The floor of a toy car's open steering gearbox, held 16 mm above a base plate. Datum: underside, above the midpoint between the front wheels' kingpins, 5 mm ahead of the wheels' axles; x left, y rearward.

- Base: sockets for 6 mm round feet at (13.1, 13.7) and (21, −8), with 3 mm thread-forming screws reaching 7.8 mm up from the base's top. A bought M3 stud post stands at (4.2, −13.9).
- Above: 5.5 mm hexagon spacers with M3 screws at (−12.6, 21.5) and (14.4, 21.5), and on the post's stud.
- Shafts: a fixed 2 mm shaft at (−2.3, 0.3), and a turning 5 mm acetal journal at (0.8, 13.6).
- Steering stops: a rubber buffer on the journal's lever, 12 mm long, centred 7 mm from the journal's axis, 0.5 to 3.5 mm below the underside. Stop it 41.5° each side of straight forward, against 23 N.
- A finger pushes the motor sideways with 10 N, 39 mm above.
- 20,000 a year.

Feet, floor and stops in one ABS moulding keep the stops true to the journal and save separate posts. The plate is 2 mm thick.

The legs are 6 mm at the foot and widen slightly upward for draft. A 2.4 mm pilot 9 mm deep takes the screws, and a 3.4 mm bore from above hollows out the rest, so the walls stay between about 1.5 and 1.9 mm and sink little. A rib 4 mm deep joins the legs against the push on the motor.

Each stop is a lug 5 mm wide and 1.8 mm thick, set square to the buffer's path. Loaded 2 mm below its root, it sees 23 × 2 / 2.7 = 17 MPa on its own. One lug is backed by a leg, the other by a gusset. The lugs reach 3.7 mm down, so the whole height of the buffer meets them.

The journal runs in a 5.15 mm hole; the fixed shaft sits in 2.05 mm.

The part in CadQuery (millimetres):

```python
"""Lower plate. Two hollow legs, screwed from under the base, and the two stop lugs hang from its underside."""

from math import acos, atan2, degrees, dist, radians, sin, tan
import cadquery as cq

DRAFT = 0.5
SLOPE = tan(radians(1.2 * DRAFT))  # of bosses, legs and core pins
LEAD_IN = 0.3
ROOT_R = 0.5  # inside corners of mouldings
IDLER_SEAT = 2.05
M3_HOLE = 3.2
PLAY = 0.1
PLATE_T, PLATE_RIGHT, PLATE_LEFT, PLATE_FRONT, PLATE_REAR, PLATE_R = 2, -15.6, 25.4, -16.6, 25.2, 3
POST_L = 16
SPACER_Y = 21.5
REAR_SPACERS = [(-12.6, SPACER_Y), (14.4, SPACER_Y)]
FRONT_POST = (4.2, -13.9)
LEGS = [(13.1, 13.7), (21, -8)]  # moulded on the lower plate; with the post they stand in a triangle
LEG_BEARING = degrees(atan2(LEGS[1][1] - LEGS[0][1], LEGS[1][0] - LEGS[0][0]))
LEG_D = 6
LEG_PILOT = 2.4
LEG_PILOT_L = 9
LEG_BORE = 3.4
LEG_RIB_T, LEG_RIB_H = 1.2, 4
EJECTOR_DEPTH = 0.1
EJECTORS = [(-6.7, 21.4, 4), (20.9, 21.4, 4), (-12.4, 4.7, 4), (-9.8, -13, 4), (20, -12.6, 2.5)]  # x, y, diameter
SPARE_PITCH = 5.2
CENTRES_1, CENTRES_2 = 14.7, 13.7
JOURNAL_HOLE = 5.15
MOTOR_AT = (12.4, 0.3)
IDLER_AT = (MOTOR_AT[0] - CENTRES_1, MOTOR_AT[1])
OUTPUT_X = 0.8
OUTPUT_BEARING = degrees(acos((OUTPUT_X - IDLER_AT[0]) / CENTRES_2))
OUTPUT_AT = (OUTPUT_X, IDLER_AT[1] + CENTRES_2 * sin(radians(OUTPUT_BEARING)))
IDLER_HOLES = [(IDLER_AT[0] - k * SPARE_PITCH, IDLER_AT[1]) for k in range(3)]  # two are spare, for other gears
STOP_ANGLE = 41.5  # the tail's swing each way, which gives 20 degrees at the wheels
TAIL_R = 7
BUFFER_L = 12
STOP_W, STOP_T, STOP_H, GUSSET_L, GUSSET_T = 5, 1.8, 3.7, 2.6, 1.2


def cone(d1, d2, height, z):
    """Upright cone on the z axis, from diameter d1 at z to d2 at its top."""
    return cq.Solid.makeCone(d1 / 2, d2 / 2, height, cq.Vector(0, 0, z))


def lead_in(d, z, size=LEAD_IN):
    """Cutter that chamfers the mouth of a hole along z at a bottom face."""
    return cone(d + 2 * size, d, size, z)


def rounded(length, width, r):
    """Rectangle with rounded corners."""
    return cq.Sketch().rect(length, width).vertices().fillet(r)


def plate_blank(bearing):
    """Outline, shaft holes, spacer holes and ejector marks; bearing is the diameter of the journal's hole."""
    outline = rounded(PLATE_LEFT - PLATE_RIGHT, PLATE_REAR - PLATE_FRONT, PLATE_R)
    centre = cq.Location(cq.Vector((PLATE_LEFT + PLATE_RIGHT) / 2, (PLATE_REAR + PLATE_FRONT) / 2, 0))
    plate = (
        cq.Workplane("XY")
        .placeSketch(outline.moved(centre))
        .extrude(PLATE_T, taper=2 * DRAFT)
        .faces(">Z")
        .edges()
        .fillet(LEAD_IN)
    )
    for places, d in (([OUTPUT_AT], bearing), (IDLER_HOLES, IDLER_SEAT)):
        plate = plate.pushPoints(places).circle(d / 2).cutBlind(PLATE_T)
        plate = plate.pushPoints(places).eachpoint(lead_in(d, 0), combine="cut")
    plate = plate.pushPoints([*REAR_SPACERS, FRONT_POST]).circle(M3_HOLE / 2).cutBlind(PLATE_T)
    for x, y, d in EJECTORS:
        plate = plate.cut(cq.Workplane("XY", origin=(x, y, PLATE_T)).circle(d / 2).extrude(-EJECTOR_DEPTH))
    return plate


hollow = POST_L + PLATE_T - LEG_PILOT_L
stops = [
    cq.Location(cq.Vector(*OUTPUT_AT, 0), cq.Vector(0, 0, 1), side * STOP_ANGLE)
    * cq.Location(cq.Vector(side * BUFFER_L / 2, -TAIL_R, 0), cq.Vector(0, 0, 1), 90 - side * 90)
    for side in (-1, 1)
]  # on the face, x into the lug

plate = (
    plate_blank(JOURNAL_HOLE)
    .pushPoints(LEGS)
    .eachpoint(cone(LEG_D, LEG_D + 2 * POST_L * SLOPE, POST_L, -POST_L), combine=True)
    .edges()
    .filter(lambda e: e.geomType() == "CIRCLE" and any((e.Center() - cq.Vector(*leg, 0)).Length < PLAY for leg in LEGS))
    .fillet(ROOT_R)
)

rib_l = dist(*LEGS)
rib_growth = 2 * LEG_RIB_H * tan(radians(DRAFT))
rib = (
    cq.Workplane("XY", origin=(*LEGS[0], -LEG_RIB_H))
    .transformed(rotate=(0, 0, LEG_BEARING))
    .center(rib_l / 2, 0)
    .rect(rib_l, LEG_RIB_T)
    .workplane(offset=LEG_RIB_H)
    .rect(rib_l + rib_growth, LEG_RIB_T + rib_growth)
    .loft()
)
plate = plate.union(rib)

stop_growth = 2 * STOP_H * tan(radians(DRAFT))
lug = (
    cq.Workplane("XY", origin=(STOP_T / 2, 0, -STOP_H))
    .placeSketch(
        rounded(STOP_T, STOP_W, ROOT_R),
        rounded(STOP_T + stop_growth, STOP_W + stop_growth, ROOT_R + stop_growth / 2).moved(
            cq.Location(cq.Vector(0, 0, STOP_H))
        ),
    )
    .loft()
)
for stop in stops:
    plate = plate.union(cq.Workplane(obj=lug.val().moved(stop)))

# a gusset backs one lug, a leg the other
gusset = (
    cq.Workplane("XY", origin=(PLAY, 0, -STOP_H))
    .moveTo(STOP_T / 4, 0)
    .rect(STOP_T / 2, GUSSET_T - PLAY)
    .workplane(offset=STOP_H)
    .moveTo((STOP_T + GUSSET_L) / 2, 0)
    .rect(STOP_T + GUSSET_L, GUSSET_T)
    .loft()
)
plate = plate.union(cq.Workplane(obj=gusset.val().moved(stops[0])))

for cutter in (
    cone(LEG_BORE - 2 * hollow * SLOPE, LEG_BORE, hollow, PLATE_T - hollow),
    cone(LEG_PILOT + LEG_PILOT_L * SLOPE, LEG_PILOT - LEG_PILOT_L * SLOPE, LEG_PILOT_L, -POST_L),
    lead_in(LEG_PILOT, -POST_L),
):
    plate = plate.pushPoints(LEGS).eachpoint(cutter, combine="cut")

result = plate
```
